Six microphones on one strip listen through the top wall of a robot's screen housing. What is needed is the piece between strip and wall.

- Strip: 108 × 10 mm, 4 g, flat on the side that faces the wall. A microphone hole of 0.8 mm lies every 20 mm along its centre line, at ±10, ±30 and ±50 mm from the middle.
- Wall: flat inside, with a 2 mm sound port opposite each microphone.
- Each microphone must hear its own port only, with no sound leaking from its neighbours or from inside the housing.
- Knocks on the housing should reach the strip as little as possible.
- The piece also has to hold the strip; there are no screws.
- 150 a year, indoors.

Sealing, damping and holding can all be done by one layer of closed-cell foam tape, 1 mm thick. The closed cells stop sound from creeping sideways between ports, and the soft layer keeps the strip off the hard wall. Its adhesive carries 4 g easily.

The outline matches the strip, 108 × 10 mm, with corners rounded to 1 mm. Six holes on the 20 mm pitch are 3.5 mm across, wider than the 2 mm ports. The tape may therefore sit up to 0.75 mm off without covering a port. That still leaves more than 3 mm of foam along the sides and just over 2 mm at the ends.

It is a flat outline, so it is cut straight from the tape by laser. For 150 a year a punching die isn't worth making.

The model, in OpenSCAD:

```openscad
// Microphone gasket. Seals each microphone to its own port, and carries the strip free of the shell's noise.

$fn = 96;

MIC_STRIP = [108, 10];
MIC_PITCH = 20;
MIC_PORT = 2;
GASKET_T = 1;

eps = 0.01;

module holes(points, d) {
    for (p = points)
        translate([p[0], p[1], -eps])
            cylinder(d = d, h = GASKET_T + 2 * eps);
}

function microphones() = [for (k = [0:5]) [(k - 2.5) * MIC_PITCH, 0]];

difference() {
    linear_extrude(GASKET_T)
        offset(r = 1) offset(delta = -1)
            square(MIC_STRIP, center = true);
    holes(microphones(), MIC_PORT + 1.5);
}
```
